This part carries the turning head of a waiter robot, and the head's cable runs through it. Heights are from the shoulder plate. Two 6804 bearings, 20 mm bore, sit at 6 to 13 and 31 to 38 mm with a spacer between them; a 20 x 1.2 mm shaft circlip goes under the lower one. A gear with a 23 mm bore, locked by a set screw, occupies 42.5 to 58.5 mm. The head's floor, 4 mm of plastic with a 20.4 mm hole and four 4.5 mm holes on a 26 mm square, rests at 120 mm. All of it must pass a 67.6 mm opening in the body. The cable's plug is 9.3 x 5.2 mm in section and goes through with an insulating liner of 0.5 mm wall. Loads are 2.7 N m from the gear and a 50 N push at 233 mm. One robot has one; 120 are built a year.

Everything is threaded on from below, so the diameters grow upward: 20 mm for the bearings, 23 mm for the gear, then 27 mm. The step at 38 mm rests on the upper bearing, and the one at 58.5 mm sets the gear's height. A groove under the lower bearing takes the circlip.

The plug measures 10.7 mm across its corners. A 14 mm bore leaves 12.8 mm inside the liner, so the head comes off without cutting a wire.

At the upper bearing the push bends the shaft with 9.9 N m. A 20 mm shaft with a 14 mm bore has a modulus of 597 mm³, which gives 17 MPa. Aluminium is enough, and light.

The top is a flange 48 mm across and 8 mm thick, tapped M4 in four places, with a 20 mm spigot that centres the head. It is turned from one billet, with no weld to distort the seats, and drilled from both ends.

The model, in CadQuery:

```python
"""Neck spindle."""

import cadquery as cq

LEAD_IN = 0.5
RUNNING_FIT = -0.04
BEARING_FIT = 0.01
CLIP_PLAY = 0.1
NECK_BEARING = (20, 32, 7)
NECK_BEARING_ZS = (6, 31)
SPIGOT_L = 3
SPINDLE_CLIP = (19, 1.2, 2.6, 4)
SPINDLE_L, SPINDLE_BORE, SPINDLE_D, SPINDLE_FLANGE, SPINDLE_FLANGE_T, SPINDLE_HOLES = 120, 14, 27, 48, 8, 26
GEAR_Z = 42.5
GEAR_BORE = 23
GEAR_L = 16


def stepped(*steps, lead=LEAD_IN, inside=False):
    """Corners of a shaft or bore from (diameter, from, to) steps, with a lead-in at both ends."""
    corners = [(d / 2, z) for d, low, high in steps for z in (low, high)]
    (r0, z0), (r1, z1), way = corners[0], corners[-1], lead if inside else -lead
    return [(r0 + way, z0), (r0, z0 + lead), *corners[1:-1], (r1, z1 - lead), (r1 + way, z1)]


def bushing(outside, inside, lead=LEAD_IN):
    corners = stepped(*outside, lead=lead) + stepped(*inside, lead=lead, inside=True)[::-1]
    return cq.Workplane("XZ").polyline(corners).close().revolve(360, (0, 0, 0), (0, 1, 0))


d, first, seat = NECK_BEARING[0], NECK_BEARING_ZS[0], NECK_BEARING_ZS[1] + NECK_BEARING[2]
groove, flange, top = first - SPINDLE_CLIP[1] - CLIP_PLAY, SPINDLE_L - SPINDLE_FLANGE_T, SPINDLE_L + SPIGOT_L
outside = [
    (d + RUNNING_FIT, 0, groove),
    (SPINDLE_CLIP[0], groove, first),
    (d + BEARING_FIT, first, seat),
    (GEAR_BORE + RUNNING_FIT, seat, GEAR_Z + GEAR_L),
    (SPINDLE_D, GEAR_Z + GEAR_L, flange),
    (SPINDLE_FLANGE, flange, SPINDLE_L),
    (d, SPINDLE_L, top),
]
holes = (
    cq.Workplane("XY", origin=(0, 0, flange))
    .rarray(SPINDLE_HOLES, SPINDLE_HOLES, 2, 2)
    .circle(2)
    .extrude(SPINDLE_FLANGE_T)
)
spindle = bushing(outside, [(SPINDLE_BORE, 0, top)]).cut(holes)

result = spindle
```
